An emergency stop button has to sit behind a horizontal 45 mm square beam, its corners rounded to 3 mm, on a track trolley, where people hit it from above with a flat hand. Take the beam's axis as datum height; its rear face has a 10 mm slot there for M5 screws. The button needs a 16.2 mm hole in a 2 mm panel, 11 mm above the axis, so that its 30 mm head stands clear above the beam. Below the panel it has a 20 mm square body, and terminals down to 34 mm. Its 4 mm cable leaves downward and must not pull on them.

Allow for a blow of 150 N, and for rain from above. There are two on each trolley, six a year.

Rain comes from above and the cable leaves below, so the shape is a hood with an open bottom: no seal below, no drain, and the nut and contacts go in from underneath. The hole in the roof does need a seal: a rubber gasket under the button's collar, or rain creeps down the thread to the contacts. The 20 mm nut has only 4 mm round it, too little for fingers, so a tubular key tightens it.

The button's axis is 21 mm from the beam's face, which leaves 6 mm between its head and the beam. The hood is 32 mm wide and 42 deep, with 2 mm walls round a 28 mm square room, so it covers the terminals by 8 mm.

Two ears, 4 mm thick, take M5 screws 58 mm apart at the slot's height. A blow of 150 N tips the hood about the lower end of the beam's flat face, where the corner's radius begins, 19.5 mm below the screws: 150 × 21 / 19.5 = 162 N, or 81 N a screw. The back is 7 mm thick and runs on to 60 mm below the seat, where a screw hole takes a clip for the cable. It is sintered in PA12 and dyed yellow.

The model, in CadQuery:

```python
"""Stop pod. A hood, open below, for a stop button. The origin is the button's seat; the head beam's face lies toward -X."""

import cadquery as cq

CLEAR = {3: 3.4, 4: 4.5, 5: 5.5, 6: 6.6, 8: 9}
BOX_WALL = 2
BOX_CORNER = 4
PILOT = {2.9: 2.3, 4.2: 3.3}  # for tapping screws in PA12
STOP_OUT = 21
STOP_RISE = 11
STOP_HOLE = 16.2
STOP_PANEL = 2
POD_ROOM, POD_H = 28, 42
POD_EAR, POD_EAR_T, POD_EAR_H = 29, 4, 18
POD_TAIL, POD_CLIP = 60, 54  # under the button's seat
CLIP_T = 1.2
CLIP_REACH = 8


def clip_eye(d):
    """Where a clip holds its cable, across and above its screw's seat."""
    return CLIP_REACH + d / 2, CLIP_T + d / 2


wide, back = POD_ROOM + 2 * BOX_WALL, cq.Plane.named("YZ", origin=(-STOP_OUT, 0, 0))
pod = (
    cq.Workplane(back)
    .center(0, -POD_H / 2)
    .rect(wide, POD_H)
    .extrude(STOP_OUT + wide / 2)
    .edges("|Z and >X")
    .fillet(BOX_CORNER)
)
tail = (
    cq.Workplane(back)
    .center(0, -POD_TAIL / 2)
    .rect(wide, POD_TAIL)
    .extrude(STOP_OUT - POD_ROOM / 2)
)
ears = (
    cq.Workplane(back)
    .center(0, -STOP_RISE)
    .slot2D(2 * POD_EAR + POD_EAR_H, POD_EAR_H)
    .pushPoints([(-POD_EAR, 0), (POD_EAR, 0)])
    .circle(CLEAR[5] / 2)
    .extrude(POD_EAR_T)
)
room = (
    cq.Workplane("XY", origin=(0, 0, -STOP_PANEL))
    .rect(POD_ROOM, POD_ROOM)
    .extrude(-POD_TAIL)
    .edges("|Z")
    .fillet(BOX_CORNER - BOX_WALL)
)
stop_hole = cq.Workplane("XY").circle(STOP_HOLE / 2).extrude(-STOP_PANEL)
clip_hole = (
    cq.Workplane(back)
    .center(-clip_eye(4)[0], -POD_CLIP)
    .circle(PILOT[4.2] / 2)
    .extrude(STOP_OUT - POD_ROOM / 2)
)  # for the cable's clip

result = pod.union(tail).union(ears).cut(room).cut(stop_hole).cut(clip_hole)
```
